Design the lower vessel of a camping cook set, 100,000 a year: it boils at least a litre on a small gas stove with crossed arms, pours in a narrow stream to the left of whoever holds it, weighs at most 130 g, and must stand acid food and scrubbing. Measured from the floor's underside and the vessel's axis, a handle bracket lies on the outside of the wall at radius 60 mm, held by three 4 mm rivets at height 75.5 mm, at 0 and ±33 degrees; their tails stand 2 mm into the vessel, and a 110 mm gas canister must pass them. The lid enters the mouth with a round lip, 127.2 mm across and 3.2 mm thick, which has to be centred and carried without a seal, while the bracket brings in 17 N of lift and a tipping moment of 0.96 Nm.

The mass limit settles the sheet. In aluminium 3003-H14 at 0.8 mm the pot weighs about 114 g; at 1.0 mm it would weigh 142 g. Half-hard stock keeps the floor firm, and hard anodising guards the surface.

The shell is drawn. Its blank is about 258 mm for a mean diameter of 119 mm, a ratio of 2.2, so it takes three draws. The holes are pierced afterwards, as drawing would distort them.

The bore is 118.4 mm and leaves 116 mm past the rivets. A 12 mm corner leaves a 96 mm flat floor for the stove.

Near the top the wall steps out by 5 mm to a collar of 128.4 mm bore. The lid's lip has 1.2 mm of play there and rests on the curved ledge. The rim is rolled outward into a 3.6 mm bead, which stiffens the mouth and hides the cut edge. Over 30 degrees, a quarter turn from the bracket, the collar leans out by up to 33 degrees as a beak.

The model, in FreeCAD:

```python
"""Pot."""

import math
import FreeCAD as App
import Part
from FreeCAD import Vector

BODY_R = 60  # a 110 mm canister passes the rivet tails
WALL = 0.8
STEP_Z, STEP_ANGLE = 94.5, 52  # the step is the ledge that seats the lid
STEP_R, LEDGE_R = 2.5, 5
COLLAR_R = 65
BEAD_Z, BEAD_R = 104.5, 1.8
BEAD_CURL = 295
SPOUT_ARC, SPOUT_LEANS = 30, (0, 2, 6, 11, 18, 26, 33)  # the collar's lean, in even steps from its side to the beak
SPOUT_AT = -90  # a quarter turn from the bracket, which faces +x
RIVET_D = 4
CORNER = 12
BRACKET_Z = 75.5
RIVET_ANGLES = (-33, 0, 33)
LEDGE_Z = STEP_Z + (COLLAR_R - BODY_R) / math.tan(math.radians(STEP_ANGLE))
COLLAR_Z = LEDGE_Z + LEDGE_R * math.tan(math.radians(STEP_ANGLE / 2))
START = SPOUT_AT + SPOUT_ARC / 2
ORIGIN, AXIS = Vector(0, 0, 0), Vector(0, 0, 1)


def upright(angle, x, y):
    """A point in the plane through the pot's axis, with x pointing out at the angle and y up."""
    turn = math.radians(angle)
    return Vector(x * math.cos(turn), x * math.sin(turn), y)


def pot_section(inset):
    """Floor, wall and ledge, up to the foot of the collar, filled in to the axis."""

    def arc(x, y, radius, start, end):
        turns = [math.radians(turn) for turn in (start, (start + end) / 2, end)]
        return Part.Arc(*[upright(START, x + radius * math.cos(t), y + radius * math.sin(t)) for t in turns])

    step_z = STEP_Z - STEP_R * math.tan(math.radians(STEP_ANGLE) / 2)
    corner = arc(BODY_R - CORNER, CORNER, CORNER - inset, -90, 0)
    step = arc(BODY_R + STEP_R, step_z, STEP_R + inset, 180, 180 - STEP_ANGLE)
    ledge = arc(COLLAR_R - LEDGE_R, COLLAR_Z, LEDGE_R - inset, -STEP_ANGLE, 0)
    bottom, top = Vector(0, 0, inset), Vector(0, 0, COLLAR_Z)
    outline = [
        Part.LineSegment(bottom, corner.StartPoint),
        corner,
        Part.LineSegment(corner.EndPoint, step.StartPoint),
        step,
        Part.LineSegment(step.EndPoint, ledge.StartPoint),
        ledge,
        Part.LineSegment(ledge.EndPoint, top),
        Part.LineSegment(top, bottom),
    ]
    return Part.Face(Part.Wire([curve.toShape() for curve in outline]))


def rim_section(angle, lean):
    """The pot's collar and bead, leaning outward from the collar's foot."""
    tilt = math.radians(lean)
    height = BEAD_Z - COLLAR_Z

    def leaned(x, y):
        return upright(
            angle,
            COLLAR_R + x * math.cos(tilt) + y * math.sin(tilt),
            COLLAR_Z - x * math.sin(tilt) + y * math.cos(tilt),
        )

    def curl(radius, turn):
        turn = math.radians(turn)
        return leaned(BEAD_R - WALL - radius * math.cos(turn), height + radius * math.sin(turn))

    foot = upright(angle, COLLAR_R, COLLAR_Z)
    inner_foot = upright(angle, COLLAR_R - WALL, COLLAR_Z)
    outline = [
        Part.LineSegment(foot, leaned(0, height)),
        Part.Arc(leaned(0, height), curl(BEAD_R - WALL, BEAD_CURL / 2), curl(BEAD_R - WALL, BEAD_CURL)),
        Part.LineSegment(curl(BEAD_R - WALL, BEAD_CURL), curl(BEAD_R, BEAD_CURL)),
        Part.Arc(curl(BEAD_R, BEAD_CURL), curl(BEAD_R, BEAD_CURL / 2), curl(BEAD_R, 0)),
        Part.LineSegment(curl(BEAD_R, 0), inner_foot),
        Part.LineSegment(inner_foot, foot),
    ]
    return Part.Wire([curve.toShape() for curve in outline])


body = pot_section(0).revolve(ORIGIN, AXIS, 360).cut(pot_section(WALL).revolve(ORIGIN, AXIS, 360))
rim = Part.Face(rim_section(START, 0)).revolve(ORIGIN, AXIS, 360 - SPOUT_ARC)

leans = SPOUT_LEANS + SPOUT_LEANS[-2::-1]
sections = [rim_section(START - SPOUT_ARC * n / (len(leans) - 1), lean) for n, lean in enumerate(leans)]
spout = Part.makeLoft(sections, True, False, False, 8)

pot = body.fuse(rim).fuse([spout], 0.001)

# rivet holes, from the axis out through the wall
for angle in RIVET_ANGLES:
    pot = pot.cut(Part.makeCylinder(RIVET_D / 2, COLLAR_R, Vector(0, 0, BRACKET_Z), upright(angle, 1, 0)))

result = pot
Part.show(result)
```
